- A lift plate rides on two vertical rails, two guide blocks to a rail. This piece bridges the gap between one rail's blocks and the plate.
- Datum: midway between the two blocks, on the rail's centreline, at the blocks' faces.
- Blocks: 34 wide, 61.4 long, centres at ±32 in height; each has four M4 threads in a 26 x 26 mm square.
- Lift plate: parallel to the blocks' faces, 26 mm away.
- At the stroke's ends, rubber stop pads wait at 67 mm below and above the datum, in the middle of the gap. The lift should land on them 2 to 4 mm past its stroke. On one rail a home switch replaces the upper pad, with its tip at 68 mm; it sees any metal within 6 mm.
- Room: 19 mm from the centreline towards the other rail, 20 mm away from it.
- Load: about 500 N a block, in or out.
- 80 a year.

Two short pads would fill the gap too, but a single bar gives both blocks of a rail one common face and also serves the stops. It is milled from 6061 to 34 x 26 x 128 mm. The 26 mm has to match on the two bars, or the lift plate is strained when it is screwed down.

The length comes from the ends. At ±64 mm they meet the rubber pads 3 mm past the stroke, and the upper end stops 4 mm from the home switch, inside its 6 mm range. The two blocks together are 125.4 mm long, so the bar covers them fully.

Eight plain 4.5 mm holes let long M4 screws pass from the lift plate into the blocks. The bar needs no threads of its own, and the screws clamp plate, bar and block as one stack. The 500 N a block is well below the preload of its four screws, so the bar always stays pressed.

CAD program (build123d, mm):

```python
"""Z spacer.

z is up, and -y points to the lift plate. The brief's datum lies at (0, -28, -69).
"""

import itertools
from build123d import *

FRONT = Vector(0, -1, 0)
CUT = Mode.SUBTRACT


def both(half, middle=0):
    """Two values, one on each side of a middle."""
    return (middle - half, middle + half)


def grid(*axes):
    """Every point that the given values of x, y and z make."""
    return list(itertools.product(*(v if isinstance(v, tuple) else (v,) for v in axes)))


CLEARANCE = {3: 3.4, 4: 4.5, 5: 5.5, 6: 6.6, 8: 9}
BLOCKS = {20: (44, 77.5, 30, 32, 36, 5, 6), 15: (34, 61.4, 28, 26, 26, 4, 5), 12: (27, 45.4, 13, 20, 20, 3, 4)}
Z_BLOCKS_Z = (-101, -37)
LIFT_BACK = -54


def spots(points, way):
    """Places at the points, with z along the way."""
    return [Location(Plane(tuple(point), z_dir=way)) for point in points]


def upright(points, y):
    """Points given as x and z, on the face at y."""
    return [(x, y, z) for x, z in points]


def slab(xs, ys, zs, mode=Mode.ADD):
    """A box between limits."""
    with Locations((sum(xs) / 2, sum(ys) / 2, sum(zs) / 2)):
        Box(*(abs(b - a) for a, b in (xs, ys, zs)), mode=mode)


def drill(points, way, diameter, depth):
    """Holes into the face that looks along the way."""
    with Locations(*spots(points, way)):
        Cylinder(diameter / 2, depth, align=(Align.CENTER, Align.CENTER, Align.MAX), mode=CUT)


def block_holes(size, centres):
    """The tapped holes of guide blocks that run along the second coordinate."""
    return [hole for u, v in centres for hole in grid(both(BLOCKS[size][3] / 2, u), both(BLOCKS[size][4] / 2, v))]


with BuildPart() as part:
    slab(both(BLOCKS[15][0] / 2), (LIFT_BACK, -BLOCKS[15][2]), (Z_BLOCKS_Z[0] - 32, Z_BLOCKS_Z[1] + 32))
    drill(upright(block_holes(15, grid(0, Z_BLOCKS_Z)), LIFT_BACK), FRONT, CLEARANCE[4], -LIFT_BACK)

result = part.part
```
